- Keeps cables off a spinning hollow shaft inside a robot's forearm joint.
- Datum: the front face of the forearm flange, with depths measured backward along the joint's axis.
- Flange: a Ø19 bore, 15 deep, and two M3 threads 25.5 apart in the front face. A ring of screw heads round it leaves Ø32.5 free.
- Hollow shaft and its belt pulley: Ø21 bore, from 16 to 76 deep, turning at up to 3,000 rpm. The flange turns slowly with the forearm.
- Through the tube: seven cables and air tubes, in a bundle of about Ø14.2. They twist by 190° either way as the joint turns.
- The tube must not touch the shaft, and the cables must not reach the pulley or its belt.
- 300 a year.

Between a Ø14.2 bundle and a Ø21 spinning bore there are 3.4 mm a side for wall and clearance. I give the tube a Ø15 bore and 18.4 mm outside. The wall is then 1.7 mm, with 1.3 mm of air to the shaft.

Acetal suits it: the cables slide on it as they twist, and it does not wear their jackets. It is turned from rod, with no mould to pay for.

Only the first 15 mm fit the flange, at 18.85 mm diameter in the Ø19 bore, which holds the long tube straight. A collar 2 mm thick takes the two M3 screws. Its 31 mm diameter stays inside the ring of screw heads.

The tube is 92 mm long, so it ends 16 mm behind the pulley, and the cables come out clear of pulley and belt. The bore is chamfered at both ends, where the cables bend over it.

The model, in build123d:

```python
"""J4 cable tube."""

import math
from collections import namedtuple
from build123d import *

Holes = namedtuple("Holes", "plane points d depth kind head sink", defaults=("drill", 0, 0))  # kind: drill, tap, ream, or gauge (reamed down to the drill's cone); head, sink: a counterbore


def level(z, way=1, y=0):
    """A face that looks up (way 1) or down (-1)."""
    return Plane((0, y, z), x_dir=(way, 0, 0), z_dir=(0, 0, way))


def polar(r, angle, y=0):
    return r * math.cos(math.radians(angle)), y + r * math.sin(math.radians(angle))


def ring(pcd, count, start=None, y=0):
    return [polar(pcd / 2, (180 / count if start is None else start) + 360 * k / count, y) for k in range(count)]


def tan(angle):
    return math.tan(math.radians(angle))


LEAD = 0.5  # lead-in chamfer of seats and spigots
WIDE_PLAY = 0.15  # clearance of the tube in the flange's bore, on the diameter
O_RING, O_GROOVE = 2, (1.6, 2.8)  # cord; the groove's depth and width
PITCH = {3: 0.5, 4: 0.7, 5: 0.8, 6: 1, 8: 1.25, 9.728: 0.907, 10: 1.5, 12: 1.75, 13.157: 1.337, 16: 1.5}
CLEAR = {3: 3.4, 4: 4.5, 5: 5.5, 6: 6.6, 8: 9, 10: 11}
POINT, JIG_POINT = 140, 118  # drill points
ROOT_T = 10
ROOT_OFF = 2
TUBE4 = (19, 15, 31, 2, 15, 92)  # cable tube
ROOT_TOP = ROOT_OFF + ROOT_T + 3
ROOT_TUBE_TAPS = Holes(level(ROOT_TOP), ring(25.5, 2), 3, 7.5, "tap")


def turned(profile, plane=Plane.XY):
    """A solid of revolution through (diameter, z) points."""
    with BuildPart() as body:
        with BuildSketch(Plane.XZ):
            Polygon(*[(d / 2, z) for d, z in profile], align=None)
        revolve(axis=Axis.Z)
    return body.part.moved(plane.location)


def rod(d, z0, z1, plane=Plane.XY, bore=0):
    return turned([(bore, z0), (d, z0), (d, z1), (bore, z1)], plane)


def drill(*patterns):
    """Drilled, reamed and tapped holes. Threads stand at their major diameter."""
    for h in patterns:
        pilot, more = {"drill": (h.d, 0), "gauge": (h.d, 0), "ream": (h.d - 0.2, 1.5), "tap": (h.d - PITCH.get(h.d, 0), 3 * PITCH.get(h.d, 0))}[h.kind]
        wall = [(h.head, 0), (h.head, -h.sink), (h.d, -h.sink)] if h.head else [(h.d, 0)]
        rest, point = [(pilot, -h.depth), (pilot, -h.depth - more)] if more else [], JIG_POINT if h.kind == "gauge" else POINT
        tool = turned([(0, 0), *wall, (h.d, -h.depth), *rest, (0, -h.depth - more - pilot / 2 / tan(point / 2))])
        add([tool.moved(h.plane.location * Pos(*p)) for p in h.points], mode=Mode.SUBTRACT)


def bore(*seats):
    """Stepped bores, each step with its lead-in."""
    for seat in seats:
        profile, top = [(0, 0)], 0
        for d, depth in seat.steps:
            profile += [(d + 2 * LEAD, -top), (d, -top - LEAD), (d, -depth)]
            top = depth
        add(turned([*profile, (0, -top)], seat.plane), mode=Mode.SUBTRACT)


def face_grooves(*grooves):
    add([rod(g.d + O_RING + O_GROOVE[1], -O_GROOVE[0], 1, g.plane, g.d + O_RING - O_GROOVE[1]) for g in grooves], mode=Mode.SUBTRACT)


def tube_outlines(d, bore_d, collar_d, collar_h, seat, length):
    outside = [(d - 1.2, -length), (d - 0.6, 0.3 - length), (d - 0.6, -seat - 1), (d - WIDE_PLAY, -seat), (d - WIDE_PLAY, 0), (collar_d, 0), (collar_d, collar_h)]
    return outside, [(bore_d + 0.8, -length), (bore_d, 0.4 - length), (bore_d, collar_h - 1), (bore_d + 2, collar_h)]


def collar_holes(sizes, taps):
    return Holes(level(sizes[3]), taps.points, CLEAR[taps.d], sizes[3] + 1)


def revolved(outside, inside, *holes, seats=(), groove=None, grooves=()):
    with BuildPart() as piece:
        add(turned(outside + inside[::-1]))
        if groove:
            add(rod(groove[0] + 10, *groove[1:], bore=groove[0]), mode=Mode.SUBTRACT)
        if grooves:
            face_grooves(*grooves)
        bore(*seats)
        drill(*holes)
    return piece.part


result = revolved(*tube_outlines(*TUBE4), collar_holes(TUBE4, ROOT_TUBE_TAPS))
```
